Six of these carry a small flywheel buggy, so the yearly need is 300,000. The wheel is driven at its rim, and the same rim runs on the floor.

Measure z outward along its axis from the wheel's inner face.

- Driving gear: 20 teeth, module 1, 20°, with its axis 36.2 mm away, spanning z = −0.2 to 5.
- Axle: a split plastic pin, 8.3 mm across, from a flat shoulder at z = 2.05 to its end at 10.6. Two lips, 9.2 mm across, have their undersides at z = 8.15. The wheel is pushed on by hand and must then turn freely.
- A fixed ring of 10.1 mm radius surrounds the driving gear's axis from z = 6.1 outward.
- Neighbouring wheels stand 62.7 mm away.
- Two fixed screw bosses, 8.6 mm across, stand 32.1 mm from the wheel's axis and span z = −1.1 to 6.7.

Speed is up to 1,650 rpm. A hand pressing on the buggy puts 25 N on one wheel. It runs on hard floors and rugs, with some grit.

Because the rim both meshes and rolls, the teeth serve as the tread and no tyre is needed. The centre distance gives 52 teeth of module 1, with 0.2 mm of play. The wheel is 54 mm across, so neighbours stay 8.7 mm apart, and the teeth clear the screw bosses by 0.8 mm. The teeth are 5 mm wide, which keeps them 1.1 mm below the fixed ring.

With 300,000 a year, the wheel is one ABS moulding. A domed web joins rim and hub. It is 1.4 mm thick along the axis, which leaves 1.26 mm square to its face near the rim. It has three raised panels, hollow behind so that the wall stays even, and short ribs between them.

The bore is 8.6 mm, which gives 0.3 mm of play on the pin. Its flared mouth squeezes the split pin as the wheel is pushed on. The lips then open into a recess 12.4 mm across, whose floor at z = 7.9 leaves 0.25 mm under them. A groove behind the hub keeps its wall from getting thick.

The part in CadQuery (millimetres):

```python
"""Wheel. A dished gear whose teeth are also its tread."""

import math
import cadquery as cq

DRAFT = 1.0
FILLET = 0.5
PRESSURE_ANGLE = 20
DRIVE_MODULE = 1
WHEEL_TEETH = 52
DRIVE_THINNING = 0.08
WHEEL_R = DRIVE_MODULE * (WHEEL_TEETH + 2) / 2
WHEEL_ANGLES, POST_ANGLES = (90, 210, 330), (30, 150, 270)
TOOTH_WIDTH = 5
RIM_R, DISH_R, DISH_EDGE_Z, DISH_SPHERE_R, DISH_WALL = 23.1, 21, 3.8, 48, 1.4
PANEL_R, PANEL_ARC, PANEL_RISE = 11.9, 50, 0.7
RIB_FROM, RIB_TO, RIB_TOP, RIB_WIDTH, RIB_PITCH = 19.3, 23, 4.85, 0.9, 17.5
HUB_R, HUB_FOOT, HUB_TOP, HUB_CHAMFER = 8.1, 2.1, 10.5, 0.6
RECESS_R, RECESS_FLOOR, WHEEL_BORE_R = 6.2, 7.9, 4.3
TOOTH_ROUND = ((24.9, TOOTH_WIDTH), (26.2, 4.5), (WHEEL_R, 3.4))  # the arc that rounds the teeth off on the outer side
HUB_GROOVE_R, HUB_GROOVE_W = 5.6, 1.2
Z_AXIS = (0, 0, 0), (0, 0, 1)
PROFILE_AXIS = (0, 0, 0), (0, 1, 0)  # the Z axis as seen in an XZ sketch


def polar(radius, angle):
    return radius * math.cos(math.radians(angle)), radius * math.sin(math.radians(angle))


def lean(height, draft=DRAFT):
    """How far a drafted wall leans over its height."""
    return abs(height) * math.tan(math.radians(draft))


def gear_outline(module, teeth, thinning, z, grow=0):
    """Involute teeth at height z. grow moves the outline outward all round."""
    alpha, pitch_r = math.radians(PRESSURE_ANGLE), module * teeth / 2
    base_r, tip_r, root_r = pitch_r * math.cos(alpha), pitch_r + module + grow, pitch_r - 1.25 * module + grow
    foot_r = root_r + 0.35 * module  # the round root ends here

    def half(radius):
        roll = math.acos(min(base_r / radius, 1))
        thickness = module * math.pi / 2 - thinning + 2 * grow / math.cos(alpha)
        return math.degrees(thickness / (2 * pitch_r) + math.tan(alpha) - alpha - math.tan(roll) + roll)

    pitch = 360 / teeth
    outline = cq.Workplane("XY", origin=(0, 0, z)).moveTo(*polar(foot_r, -half(foot_r)))
    for k in range(teeth):
        mid = k * pitch
        outline = (
            outline
            .threePointArc(polar(pitch_r, mid - half(pitch_r)), polar(tip_r, mid - half(tip_r)))
            .threePointArc(polar(tip_r, mid), polar(tip_r, mid + half(tip_r)))
            .threePointArc(polar(pitch_r, mid + half(pitch_r)), polar(foot_r, mid + half(foot_r)))
            .threePointArc(polar(root_r, mid + pitch / 2), polar(foot_r, mid + pitch - half(foot_r)))
        )
    return outline.close().val()


def dish(radius, rise=0):
    """A point on the wheel's spherical face, or on one that lies higher by rise."""
    return radius, DISH_EDGE_Z + rise + math.sqrt(DISH_SPHERE_R ** 2 - radius ** 2) - math.sqrt(DISH_SPHERE_R ** 2 - DISH_R ** 2)


groove_top, groove_out, midway = RECESS_FLOOR - DISH_WALL, HUB_GROOVE_R + HUB_GROOVE_W, (HUB_R + DISH_R) / 2
rounded = ((RECESS_R, RECESS_FLOOR), (HUB_GROOVE_R, groove_top), (groove_out, groove_top))


def is_rounded(edge):
    """Whether the edge is one of the inner corners of the recess and the groove."""
    return edge.geomType() == "CIRCLE" and any(
        math.dist((edge.radius(), edge.Center().z), corner) < 1e-3 for corner in rounded)


wheel = (
    cq.Workplane("XZ")
    .moveTo(RIM_R, 0)
    .lineTo(RIM_R + 0.5, 0)
    .lineTo(RIM_R + 0.5, TOOTH_WIDTH)
    .lineTo(RIM_R, TOOTH_WIDTH)
    .lineTo(*dish(DISH_R))
    .threePointArc(dish(midway), dish(HUB_R))
    .lineTo(HUB_R - 0.05, HUB_TOP - HUB_CHAMFER)
    .lineTo(HUB_R - HUB_CHAMFER, HUB_TOP)
    .lineTo(RECESS_R + 0.05, HUB_TOP)
    .lineTo(RECESS_R, RECESS_FLOOR)
    .lineTo(WHEEL_BORE_R, RECESS_FLOOR)
    .lineTo(WHEEL_BORE_R + 0.06, HUB_FOOT + 0.4)
    .lineTo(WHEEL_BORE_R + 0.35, HUB_FOOT)
    .lineTo(HUB_GROOVE_R - 0.05, HUB_FOOT)
    .lineTo(HUB_GROOVE_R, groove_top)
    .lineTo(groove_out, groove_top)
    .lineTo(groove_out + 0.05, HUB_FOOT)
    .lineTo(HUB_R - 0.08, HUB_FOOT)
    .lineTo(*dish(HUB_R, -DISH_WALL))
    .threePointArc(dish(midway, -DISH_WALL), dish(DISH_R, -DISH_WALL))
    .close()
    .revolve(360, *PROFILE_AXIS)
    .edges().filter(is_rounded).fillet(FILLET)
)

# three raised panels, hollow behind so that the wall stays even
panel_end, hollow_r, hollow_arc = RIM_R - 0.4, PANEL_R + DISH_WALL, PANEL_ARC - 8
panel = (
    cq.Workplane("XZ")
    .moveTo(*dish(PANEL_R, -0.3))
    .lineTo(*dish(PANEL_R, PANEL_RISE))
    .threePointArc(dish(DISH_R, PANEL_RISE), dish(panel_end, PANEL_RISE))
    .lineTo(*dish(panel_end, -0.3))
    .threePointArc(dish(DISH_R, -0.3), dish(PANEL_R, -0.3))
    .close()
    .revolve(PANEL_ARC, *PROFILE_AXIS)
)
hollow = (
    cq.Workplane("XZ")
    .moveTo(hollow_r, 0)
    .lineTo(*dish(hollow_r, PANEL_RISE - DISH_WALL))
    .threePointArc(dish(RIB_FROM, PANEL_RISE - DISH_WALL), dish(DISH_R - 0.1, PANEL_RISE - DISH_WALL))
    .lineTo(DISH_R - 0.1, 0)
    .close()
    .revolve(hollow_arc, *PROFILE_AXIS)
)
for angle in POST_ANGLES:
    wheel = wheel.union(panel.rotate(*Z_AXIS, angle - PANEL_ARC / 2))
    wheel = wheel.cut(hollow.rotate(*Z_AXIS, angle - hollow_arc / 2))

# three short ribs between each two panels
rib_foot = DISH_EDGE_Z - 0.3
for angle in WHEEL_ANGLES:
    ribs = (
        cq.Workplane("XY", origin=(0, 0, rib_foot))
        .polarArray((RIB_FROM + RIB_TO) / 2, angle - RIB_PITCH, 2 * RIB_PITCH, 3)
        .rect(RIB_TO - RIB_FROM, RIB_WIDTH)
        .extrude(RIB_TOP - rib_foot)
    )
    wheel = wheel.union(ribs)

outlines = [gear_outline(DRIVE_MODULE, WHEEL_TEETH, DRIVE_THINNING / 2, z, grow=-lean(z)) for z in (0, TOOTH_WIDTH)]
start, middle, end = TOOTH_ROUND
tooth_round = (
    cq.Workplane("XZ")
    .moveTo(*start)
    .threePointArc(middle, end)
    .lineTo(WHEEL_R + 1, end[1])
    .lineTo(WHEEL_R + 1, TOOTH_WIDTH + 1)
    .lineTo(start[0], TOOTH_WIDTH + 1)
    .close()
    .revolve(360, *PROFILE_AXIS)
)
teeth = (
    cq.Workplane(obj=cq.Solid.makeLoft(outlines, True))
    .cut(cq.Workplane("XY").circle(RIM_R + 0.3).extrude(3 * TOOTH_WIDTH, both=True))
    .cut(tooth_round)
)

result = wheel.union(teeth)
```
